- Mounts a small holding brake on the front of a worm gearbox, and carries the brake's cover.
- Datum: the worm's axis, at the gearbox's front face.
- Gearbox: 40 mm centring bore, 2.5 mm deep; four M5 threads on a 58 mm circle, at 45° to the vertical.
- Worm shaft: 14 mm, stands 25 mm out of the face and turns at up to 3,000 rpm.
- Brake: 84 mm diameter, needs a flat seat centred on the shaft; three M4 screws on a 76 mm circle, one at the top.
- Brake lead: 4 mm thick, leaves 47 mm above the axis and runs back over the gearbox.
- Cover: a cup of 107 mm inside diameter, open edge level with the gearbox's face, held by three radial M4 screws 4 mm from that edge. Their angles are free.
- Torque: 5 N m.
- Splashes outside the cover; 40 a year.

Five newton metres on three screws at 38 mm radius is only 44 N each. Centring and room for threads set the shape, not strength. A disc of 6061-T6, turned in two chuckings and drilled in a jig, gives both.

A 39.97 mm pilot, 2 mm long, enters the gearbox's 2.5 mm deep bore without touching its bottom. The 20 mm bore clears the shaft.

The gearbox screws lie under the brake, so they are countersunk and the brake sits flat. The disc is 8 mm thick: the cover's M4 threads enter its rim at mid-thickness, with 2 mm of metal on each side.

Those rim holes reach inward to about 41 mm radius, close to the brake's screws. I put them at 30°, 150° and 270°, midway between the brake's at 90°, 210° and 330°.

The disc is 106.8 mm across, so the cover slides over it with 0.1 mm all round. A 6 mm hole at the top lets the lead back. It opens above the gearbox, and left open, the 1 mm all round the 4 mm lead would let splashes run in to the brake. So I have that gap filled with polyurethane sealant, from behind, once the lead is through. A new brake means cutting the sealant out and filling the hole again.

CAD program (CadQuery, mm):

```python
"""Brake plate."""

import cadquery as cq

LEAD = 0.5  # lead-in chamfer
SLIP = 0.03  # off the diameter of a pilot
PITCH = {3: 0.5, 4: 0.7, 5: 0.8, 6: 1, 8: 1.25, 10: 1.5, 12: 1.75}  # ISO coarse threads
CLEAR = {3: 3.4, 4: 4.5, 5: 5.5, 6: 6.6, 8: 9, 10: 11}  # ISO 273 clearance holes
GEAR_FRONT_BORE = 40
GEAR_FRONT_PCD = 58
BRAKE_PCD = 76
BRAKE_LEAD_R = 47
BRAKE_LEAD_HOLE = 6  # filled round the lead with polyurethane sealant
BRAKE_PLATE_T, BRAKE_PILOT_L, BRAKE_PLATE_BORE, BRAKE_RIM_TAP = 8, 2, 20, 9
BRAKE_ANGLE, COVER_ANGLE = 90, 30
COVER_D = 110
COVER_T = 1.5
BRAKE_PLATE_D = COVER_D - 2 * COVER_T - 0.2


def tapped(d, depth):
    """A blind tapped hole down from z = 0, with its deeper core hole."""
    core, floor = d - PITCH[d], depth + 3 * PITCH[d]
    return (
        cq.Workplane("XZ")
        .polyline([(0, 0), (d / 2, 0), (d / 2, -depth), (core / 2, -depth), (core / 2, -floor), (0, -floor - 0.3 * core)])
        .close()
        .revolve(360, (0, 0), (0, 1))
    )


part = (
    cq.Workplane("XY")
    .circle((GEAR_FRONT_BORE - SLIP) / 2)
    .extrude(-BRAKE_PILOT_L)
    .faces("<Z").edges().chamfer(LEAD)
    .faces(">Z").workplane()
    .circle(BRAKE_PLATE_D / 2)
    .extrude(BRAKE_PLATE_T)
    .faces(">Z").workplane()
    .hole(BRAKE_PLATE_BORE)
    .faces(">Z").edges().chamfer(LEAD)
)

part = (
    part.faces(">Z").workplane()
    .polarArray(GEAR_FRONT_PCD / 2, 45, 360, 4)
    .cskHole(CLEAR[5], 2.24 * 5, 90)
    .faces(">Z").workplane()
    .polarArray(BRAKE_PCD / 2, BRAKE_ANGLE, 360, 3)
    .hole(4)
    .faces(">Z").workplane()
    .pushPoints([(0, BRAKE_LEAD_R)])
    .hole(BRAKE_LEAD_HOLE)
)

# the cover's screws, pointing outward
rim_hole = (
    tapped(4, BRAKE_RIM_TAP)
    .rotate((0, 0, 0), (0, 1, 0), 90)
    .translate((BRAKE_PLATE_D / 2, 0, BRAKE_PLATE_T / 2))
)
for k in range(3):
    part = part.cut(rim_hole.rotate((0, 0, 0), (0, 0, 1), COVER_ANGLE + 120 * k))

result = part
```
